Please design the plate that closes a spring housing and takes the springs' thrust, up to 19 kN. Datum: the housing's front face, positive outward.

Four M16 screws at ±104, ±104 hold the plate to the housing. Three nested springs rest on it at +20. Their outside diameters are 236, 184 and 140, their wires 20, 16 and 12.5. They must stay centred and never touch each other.

A rod runs through the middle in a guide, 64 across, which ends at +26. The guide's flange, 108 across, lies against the plate's inner side at 0, with four M8 screws on an 88 circle. At the end of the stroke the rod's lock nut, 42 over its corners, comes in to +34, and the eye behind it, 58 across, to +46.

The outside sees grinding dust. Demand is 1,000 pieces a year.

Thickness is boxed in. The springs rest at +20 and the rod's eye comes to +46, so I make the plate 40 thick: 20 of solid iron behind the springs, and 6 of air before the eye.

Three ring-shaped tracks, 20 deep, are milled into the inner side. Each is 1 mm clear of its spring inside and 1.5 outside, so the whole end turn sits on a spigot. The ribs left between the tracks are 3.5 thick and keep the springs apart.

The 64 bore runs right through. The guide stops 14 short of the outer face, and the lock nut dips into that recess at the end of the stroke.

Ductile iron takes the bending between the springs and the corner screws, which carry 19 / 4 = 4.8 kN each. Sand casting gives the four-cornered outline with its sloped front edge. Spot faces 4 deep seat the screw heads square.

The model, in build123d:

```python
"""Balancer front plate. x points outward; the housing's front face, the brief's 0, lies at x = 320."""

import math
from collections import namedtuple
from build123d import *

STOCK = 3  # on cast faces that are machined
LEAD_IN = 0.5
RAMP_ANGLE = 30
PITCH = {3: 0.5, 4: 0.7, 5: 0.8, 6: 1, 8: 1.25, 10: 1.5, 12: 1.75, 16: 2, 20: 2.5}
CLEAR = {3: 3.4, 4: 4.5, 5: 5.5, 6: 6.6, 8: 9, 10: 11, 12: 13.5, 16: 17.5, 20: 22}
COUNTERBORE = {4: 8, 5: 10, 6: 11, 8: 15, 10: 18, 12: 20, 16: 26, 20: 40}
DRILL_POINT = 140
CENTRE = [(0, 0)]
CUT = Mode.SUBTRACT
Seat = namedtuple("Seat", "name side floor mouth d at cored fit ramp", defaults=((0, 0), 0, False, 0))
Flat = namedtuple("Flat", "name side floor mouth corners")
Holes = namedtuple("Holes", "name side level at d depth thread head reamed frame", defaults=(0, None, False, None))
Groove, BoreGroove = namedtuple("Groove", "d z0 z1"), namedtuple("BoreGroove", "d z0 z1")
Annulus = namedtuple("Annulus", "name side floor mouth inner outer")
Slot = namedtuple("Slot", "name side floor mouth d ends fit", defaults=(False,))


def clear(name, side, level, at, size, depth, sunk=0):
    return Holes(name, side, level, at, CLEAR[size], depth + 1, 0, (COUNTERBORE[size], sunk) if sunk else None)


def polar(r, angle, at=(0, 0)):
    return at[0] + r * math.cos(math.radians(angle)), at[1] + r * math.sin(math.radians(angle))


def beside(r, angle, offset, at=(0, 0)):
    return polar(offset, angle + 90, polar(r, angle, at))


def slot_outline(slot):
    (a, b), r = slot.ends, slot.d / 2
    angle = math.degrees(math.atan2(b[1] - a[1], b[0] - a[0]))
    return [(*beside(u, angle, v, at), r) for at, u, v in ((a, -r, -r), (b, r, -r), (b, r, r), (a, -r, r))]


def ring(d, count, start=0, at=(0, 0)):
    return [polar(d / 2, start + 360 * k / count, at) for k in range(count)]


def grid(us, vs):
    return [(u, v) for u in us for v in vs]


def oblong(u0, u1, v0, v1, r=0):
    return [(u0, v0, r), (u1, v0, r), (u1, v1, r), (u0, v1, r)]


def inset(corners, by):
    """The same corners, with each side moved inward."""
    points, moved = [Vector(*c[:2]) for c in corners], []
    up = sum((a.cross(b) for a, b in zip(points, points[1:] + points[:1])), Vector()).normalized()
    for k, (p, c) in enumerate(zip(points, corners)):
        a, b = (p - points[k - 1]).normalized(), (points[(k + 1) % len(points)] - p).normalized()
        q = p + up.cross(a + b) * (by / (1 + a.dot(b)))
        moved.append((q.X, q.Y, *c[2:]))
    return moved


def spot(side, level, u=0, v=0):
    return Vector({"x": (level, u, v), "y": (u, level, v), "z": (u, v, level)}[side[-1]])


def way(side):
    return spot(side, -1 if side[0] == "-" else 1)


def on(side, level, at=(0, 0), turn=0):
    """The place of a piece whose z points to that side."""
    return Plane(spot(side, level, *at), (0, 1, 0) if side[-1] == "x" else (1, 0, 0), way(side)).location * Rot(0, 0, turn)


def across(axis, level):
    return {"x": Plane.YZ.offset(level), "y": Plane.XZ.offset(-level), "z": Plane.XY.offset(level)}[axis[-1]]


def outline(corners, plane=Plane.XY):
    """A sketch through corners (u, v) or (u, v, radius)."""
    points, runs = [Vector(*c[:2]) for c in corners], []
    for k, (p, c) in enumerate(zip(points, corners)):
        if len(c) > 2 and c[2]:
            a, b = (points[k - 1] - p).normalized(), (points[(k + 1) % len(points)] - p).normalized()
            half = math.acos(a.dot(b)) / 2
            runs.append([p + a * (c[2] / math.tan(half)), p + (a + b).normalized() * (c[2] / math.sin(half) - c[2]), p + b * (c[2] / math.tan(half))])
        else:
            runs.append([p])
    edges = []
    for run, after in zip(runs, runs[1:] + runs[:1]):
        if len(run) == 3:
            edges.append(Edge.make_three_point_arc(*run))
        if (after[0] - run[-1]).length > 1e-6:
            edges.append(Edge.make_line(run[-1], after[0]))
    return plane * Face(Wire(edges))


def slab(axis, a, b, corners, mode=Mode.ADD):
    extrude(outline(corners, across(axis, a)), b - a, dir=spot(axis, 1), mode=mode)


def boss(axis, a, b, d, at=CENTRE, mode=Mode.ADD):
    with BuildSketch(across(axis, a)) as circles:
        with Locations(*at):
            Circle(d / 2)
    extrude(circles.sketch, b - a, dir=spot(axis, 1), mode=mode)


def barrel(axis, profile, at=(0, 0), mode=Mode.ADD):
    """Revolves a profile of (radius, level) or (radius, level, corner radius)."""
    seat = Plane(on(axis, 0, at))
    revolve(outline(profile, Plane(seat.origin, seat.x_dir, -seat.y_dir)), Axis(seat.origin, seat.z_dir), mode=mode)


def drill(*patterns):
    bores = []
    for holes in patterns:
        r = holes.d / 2
        wide, deep = holes.thread or holes.head or (holes.d, 0)
        step = [(wide / 2, -deep), (r, -deep)] if deep else []
        tip = holes.depth + r / math.tan(math.radians(DRILL_POINT / 2))
        bore = Solid.revolve(outline([(0, 0), (wide / 2, 0), *step, (r, -holes.depth), (0, -tip)], Plane.XZ), 360, Axis.Z)
        bores += [(holes.frame or Location()) * on(holes.side, holes.level, p) * bore for p in holes.at]
    if bores:
        add(bores, mode=CUT)


def machine(features):
    for f in features:
        if isinstance(f, Flat):
            slab(f.side, f.floor, f.mouth, f.corners, CUT)
        elif isinstance(f, Seat) and f.fit:
            r, edge = f.d / 2, f.mouth - math.copysign(f.ramp or LEAD_IN, f.mouth - f.floor)
            flare = f.ramp * math.tan(math.radians(RAMP_ANGLE)) or LEAD_IN
            barrel(f.side[-1], [(0, f.floor), (r, f.floor), (r, edge), (r + flare, f.mouth), (0, f.mouth)], f.at, CUT)
        elif isinstance(f, Groove):
            barrel("z", oblong(f.d / 2, f.d, f.z0, f.z1), mode=CUT)
        elif isinstance(f, BoreGroove):
            boss("z", f.z0, f.z1, f.d, mode=CUT)
        elif isinstance(f, Annulus):
            barrel(f.side[-1], oblong(f.inner / 2, f.outer / 2, f.floor, f.mouth), mode=CUT)
        elif isinstance(f, Slot):
            slab(f.side, f.floor, f.mouth, slot_outline(f), CUT)
        elif isinstance(f, Seat):
            boss(f.side, f.floor, f.mouth, f.d, [f.at], CUT)
    drill(*[f for f in features if isinstance(f, Holes)])


CAN_FRONT = 320
CAN_FLANGE = [(*polar(r, 90 * k + angle), corner) for k in range(4) for r, angle, corner in ((145, 0, 300), (180, 45, 24))]
CAN_PLATE_T = 40
CAN_BOLTS = grid([-104, 104], [-104, 104])
SPRINGS = {"outer": (236, 20, 6.75), "middle": (184, 16, 9), "inner": (140, 12.5, 12)}  # outside, wire, active coils; the middle one is wound left-handed
SPIGOT_H, SPRING_TRACKS = 20, [(d - 2 * wire - 2, d + 3) for d, wire, _ in SPRINGS.values()]
SPRING_SEAT, CAN_FACE = CAN_FRONT + SPIGOT_H, CAN_FRONT + CAN_PLATE_T
GUIDE_BOLTS = ring(88, 4)
GUIDE_D = 64
CAN_PLATE_CUTS = [
    Annulus("can face", "-x", CAN_FRONT, CAN_FRONT - STOCK, SPRING_TRACKS[-1][0], 350),
    Seat("guide face", "-x", CAN_FRONT, CAN_FRONT - STOCK, 120, cored=58),
    *[Annulus("spring seat", "-x", SPRING_SEAT, CAN_FRONT, *track) for track in SPRING_TRACKS],
    Seat("rod guide", "-x", CAN_FACE + 0.5, CAN_FRONT, GUIDE_D, cored=58, fit=True),
    Holes("guide screws", "-x", CAN_FRONT - STOCK, GUIDE_BOLTS, 8 - PITCH[8], CAN_PLATE_T + STOCK + 1, (8, 22)),
    *[Seat("spot face", "+x", CAN_FACE - 4, CAN_FACE, COUNTERBORE[16], p) for p in CAN_BOLTS],
    clear("screws", "+x", CAN_FACE - 4, CAN_BOLTS, 16, CAN_PLATE_T)]


def can_plate_skin():
    with BuildPart() as skin:
        loft([outline(inset(CAN_FLANGE, by), across("x", x)) for x, by in ((CAN_FRONT - STOCK, 0), (CAN_FACE - 8, 1), (CAN_FACE, 8))], ruled=True)
    return skin.part


def can_plate_room():
    with BuildPart() as room:
        boss("x", CAN_FRONT - 10, CAN_FACE + 10, GUIDE_D - 2 * STOCK)
    return room.part


skin = can_plate_skin()
room = can_plate_room()
features = CAN_PLATE_CUTS

with BuildPart() as casting:
    add(skin)
    add(room, mode=CUT)
    machine(features)

result = casting.part
```
